One finger of a small robot claw sits on a servo's shaft and turns a mirror-image finger the opposite way, to grip pieces 5 to 20 mm across and up to 15 g in a classroom. Measured down from its top face, which runs 0.2 mm under a shelf, the servo's one-armed horn has a 7 mm hub from 0 to 2.6 mm and an arm from 2.6 to 4.1 mm, 15 mm to its tip's centre and tapering to 4 mm wide. The other finger pivots 12.1 mm away and has teeth of module 0.6, 20 to the circle, at 20° pressure angle; one of its gaps faces this finger's pivot when this finger stands 52° out from straight ahead and the other 30°; each finger swings 60°, the tips should reach at least 30 mm from the pivot, the servo stalls at 0.137 N m with half of that crossing the teeth, and 300 are needed a year.

The teeth set the section. Half the stall torque at 6 mm radius is 11.4 N. At 4.6 mm thickness that gives 11.4 / (4.6 × 0.6 × 0.32) = 13 MPa at the tooth root, which solid PLA carries when printed flat, with the load along the layers. The roots are filleted. Only 11 of the 20 teeth are there; the jaw takes the rest of the circle.

The horn lies in a pocket in the lower face, which keys its arm, and a bore drilled 6.9 mm grips the hub. The pocket points 26° away from the jaw's line. Along that line it would break into the hollow in the gripping edge.

The jaw reaches 35.5 mm. Its last 12 mm carry six serrations, 0.7 mm deep, for small pieces, and behind them a round notch takes round ones. The finger is printed pocket up, so the top face that runs under the shelf comes smooth off the bed.

CAD program (CadQuery, mm):

```python
"""Driven finger."""

import math
import cadquery as cq

DRIVEN_OPEN = 52  # degrees out from straight ahead, where a tooth points at the other finger's pivot
TOWER_TOP = 27
HUB_D = 7
HORN_UNDER = 30.2
HORN_LENGTH, HORN_TIP_D = 15, 4
KEY_FIT = 0.1  # a side, round the horn's arm; pockets print 0.1 to 0.2 narrower, so it pushes home
TIGHT = 0.1  # the bore that grips the horn's hub is drilled so much under it
LEAD_IN = 0.3
POCKET_SPARE = 0.6  # a horn's pocket runs on past its tip
LINK_FACE = TOWER_TOP + 0.6  # a driven link's face toward its servo
MODULE, TEETH, PRESSURE_ANGLE, BACKLASH = 0.6, 20, 20, 0.06
ROOT_FILLET = 0.35 * MODULE
TOOTHED_ARC = (125, 325)
FINGER_THICK = 4.6
FINGER_LENGTH, FINGER_BACK, FINGER_HEEL, JAW_Y, TIP_RADIUS = 35.5, 10.2, -3.4, -5.4, 14.5
SERRATIONS, SERRATION_PITCH, SERRATION_DEPTH = 6, 2, 0.7
NOTCH_Y, CUSP_X, CUSP_Y, CUSP_WIDTH = -2, 15, -3.8, 1
FINGER_HORN_ANGLE = 26


def polar(radius, angle):
    return radius * math.cos(math.radians(angle)), radius * math.sin(math.radians(angle))


def horn_outline(grow=0, spare=0):
    """A one-armed horn's outline, on the finger's underside."""
    hub, tip = HUB_D / 2 + grow, HORN_TIP_D / 2 + grow
    tangent = math.degrees(math.acos((hub - tip) / HORN_LENGTH))
    length, tip = HORN_LENGTH + spare, tip - spare * (hub - tip) / HORN_LENGTH
    a, b = polar(hub, tangent), polar(tip, tangent)
    return (
        cq.Workplane("XY", origin=(0, 0, -FINGER_THICK))
        .moveTo(*a)
        .threePointArc((-hub, 0), (a[0], -a[1]))
        .lineTo(length + b[0], -b[1])
        .threePointArc((length + tip, 0), (length + b[0], b[1]))
        .close()
    )


def horn_seat():
    """The room for a horn in a link: its arm keys the link and bears on the pocket's floor, and a drilled bore grips its hub all round."""
    outside = LINK_FACE + FINGER_THICK
    pocket = horn_outline(KEY_FIT, POCKET_SPARE).extrude(outside - HORN_UNDER)
    lead_in = horn_outline(KEY_FIT + LEAD_IN, POCKET_SPARE).extrude(LEAD_IN, taper=45)
    bore = (
        cq.Workplane("XY", origin=(0, 0, -FINGER_THICK))
        .circle((HUB_D - TIGHT) / 2)
        .extrude(outside - TOWER_TOP)
    )
    return pocket.union(lead_in).union(bore)


def tooth():
    """One involute tooth, on +x."""
    pitch = MODULE * TEETH / 2
    base, root, tip = pitch * math.cos(math.radians(PRESSURE_ANGLE)), pitch - 1.25 * MODULE, pitch + MODULE
    involute = lambda r: math.tan(math.acos(base / r)) - math.acos(base / r)
    half = lambda r: math.degrees((math.pi * MODULE / 2 - BACKLASH) / (2 * pitch) + involute(pitch) - involute(r))
    flank = [polar(r, half(r)) for r in (base, (base + tip) / 2, tip)]
    other = [(x, -y) for x, y in flank]
    foot = (root - MODULE, flank[0][1])
    return (
        cq.Workplane("XY")
        .moveTo(*flank[0])
        .threePointArc(flank[1], flank[2])
        .lineTo(*other[2])
        .threePointArc(other[1], other[0])
        .lineTo(foot[0], -foot[1])
        .lineTo(*foot)
        .close()
        .extrude(-FINGER_THICK)
    )


def finger_body(tooth_at):
    """A curved jaw on a toothed root, with one tooth at that angle."""
    root, step = MODULE * (TEETH / 2 - 1.25), 360 / TEETH
    throat = polar(root, TOOTHED_ARC[1] + step / 2)
    jaw = [(FINGER_LENGTH - k * SERRATION_PITCH / 2, JAW_Y + k % 2 * SERRATION_DEPTH) for k in range(2 * SERRATIONS + 1)]
    cusp = [(CUSP_X + way * CUSP_WIDTH / 2, CUSP_Y) for way in (1, -1)]
    crown, nose = (FINGER_LENGTH - TIP_RADIUS, FINGER_BACK), (FINGER_LENGTH, FINGER_BACK - TIP_RADIUS)
    teeth = [a for a in (tooth_at % step + k * step for k in range(TEETH)) if TOOTHED_ARC[0] < a < TOOTHED_ARC[1]]
    body = (
        cq.Workplane("XY")
        .moveTo(*throat)
        .lineTo(FINGER_HEEL, 0)
        .lineTo(FINGER_HEEL, FINGER_BACK)
        .lineTo(*crown)
        .radiusArc(nose, TIP_RADIUS)
        .polyline(jaw, includeCurrent=True)
        .threePointArc(((jaw[-1][0] + cusp[0][0]) / 2, NOTCH_Y), cusp[0])
        .lineTo(*cusp[1])
        .threePointArc(((cusp[1][0] + throat[0]) / 2, NOTCH_Y), throat)
        .close()
        .extrude(-FINGER_THICK)
    )
    body = body.union(cq.Workplane("XY").circle(root).extrude(-FINGER_THICK))
    for a in teeth:
        body = body.union(tooth().rotate((0, 0, 0), (0, 0, 1), a))

    def is_foot(edge):
        x, y, _ = edge.Center().toTuple()
        return abs(math.hypot(x, y) - root) < 0.001 and any(math.dist((x, y), polar(root, a)) < MODULE for a in teeth)

    return body.edges("|Z").filter(is_foot).fillet(ROOT_FILLET)


result = finger_body(270 - DRIVEN_OPEN).cut(horn_seat().rotate((0, 0, 0), (0, 0, 1), FINGER_HORN_ANGLE))
```
